A drone's battery hatch has a thin domed plastic lid, too soft to press evenly on its seal. This part stiffens the lid's rim and carries its hinge. Datum: the lid's vertical axis, with z = 0 at the plane that presses on the seal.

- Lid: inner sphere of radius 192.75, centred 123.2 below z = 0. The part is fixed inside it.
- Seal: a foam band from radius 140 to 144.5, with a straight run from 131.5 to 136 on the hinge side. It pushes back with about 48 N in all.
- Hinge leaf: lies under the part, with two M2 screws at x = ±6, y = -140.5. Their nut plate, 18 x 6, lies on top.
- Batteries pass through the middle: keep clear inside radius 137, and inside 129 on the hinge side.
- Outdoors, in spray mist.
- 300 a year.

The part has to be flat, stiff and light, and cover the whole foam band. I rout it from 1.5 mm 5052-H32 sheet and anodise it. Routing needs no tool of its own, and an angled cutter can bevel the edge.

The outer edge is a cone, from radius 148 at the bottom to 146.7 at the top. That is 41° from the axis, close to the slope of the dome there, so an even glue line of about 0.2 mm holds the ring all round.

The opening has a radius of 138, which clears the batteries and still covers the foam from 140 outward. On the hinge side it is cut straight at 129. The straight run of foam gets its seat there, and the ring becomes 19 mm wide where the hinge pulls. Corners of radius 20 lead the flat into the circle. Two 2.2 mm holes pass the hinge screws.

The part in CadQuery (millimetres):

```python
"""Lid ring. Glued into the lid by its bevel; it carries the hinge, and keeps the rim flat on the gasket."""

import math
import cadquery as cq

MOUTH_R, MOUTH_FLAT, FLAT_CORNER = 137, 129, 20  # the flat takes the gasket past the hinge
LID_RING_T = 1.5
LID_RING_R = 148
LID_RING_BEVEL = 41
LID_MOUTH_R, LID_MOUTH_FLAT = MOUTH_R + 1, MOUTH_FLAT  # what passes the hull's mouth passes the lid's
HINGE_Y = -152.2
LEAF_HOLE = 11.7
LEAF_PITCH = 12
HINGE_SCREWS, HINGE_HOLE = [(side * LEAF_PITCH / 2, HINGE_Y + LEAF_HOLE) for side in (-1, 1)], 2.2


def flatted(radius, flat):
    """A circle with a flat on the hinge side."""
    # centre of the corner arc, and the point where it meets the circle
    x, y = math.sqrt((radius - FLAT_CORNER) ** 2 - (flat - FLAT_CORNER) ** 2), FLAT_CORNER - flat
    scale = radius / (radius - FLAT_CORNER)
    return (
        cq.Workplane("XY")
        .moveTo(-x, -flat)
        .lineTo(x, -flat)
        .tangentArcPoint((x * scale, y * scale), relative=False)
        .threePointArc((0, radius), (-x * scale, y * scale))
        .tangentArcPoint((-x, -flat), relative=False)
        .close()
    )


mouth = flatted(LID_MOUTH_R, LID_MOUTH_FLAT).extrude(LID_RING_T)
top_r = LID_RING_R - LID_RING_T * math.tan(math.radians(LID_RING_BEVEL))

result = (
    cq.Workplane("XZ")
    .polyline([(0, 0), (LID_RING_R, 0), (top_r, LID_RING_T), (0, LID_RING_T)])
    .close()
    .revolve(360, (0, 0), (0, 1))
    .cut(mouth)
    .faces(">Z")
    .workplane(origin=(0, 0, 0))
    .pushPoints(HINGE_SCREWS)
    .hole(HINGE_HOLE)
)
```
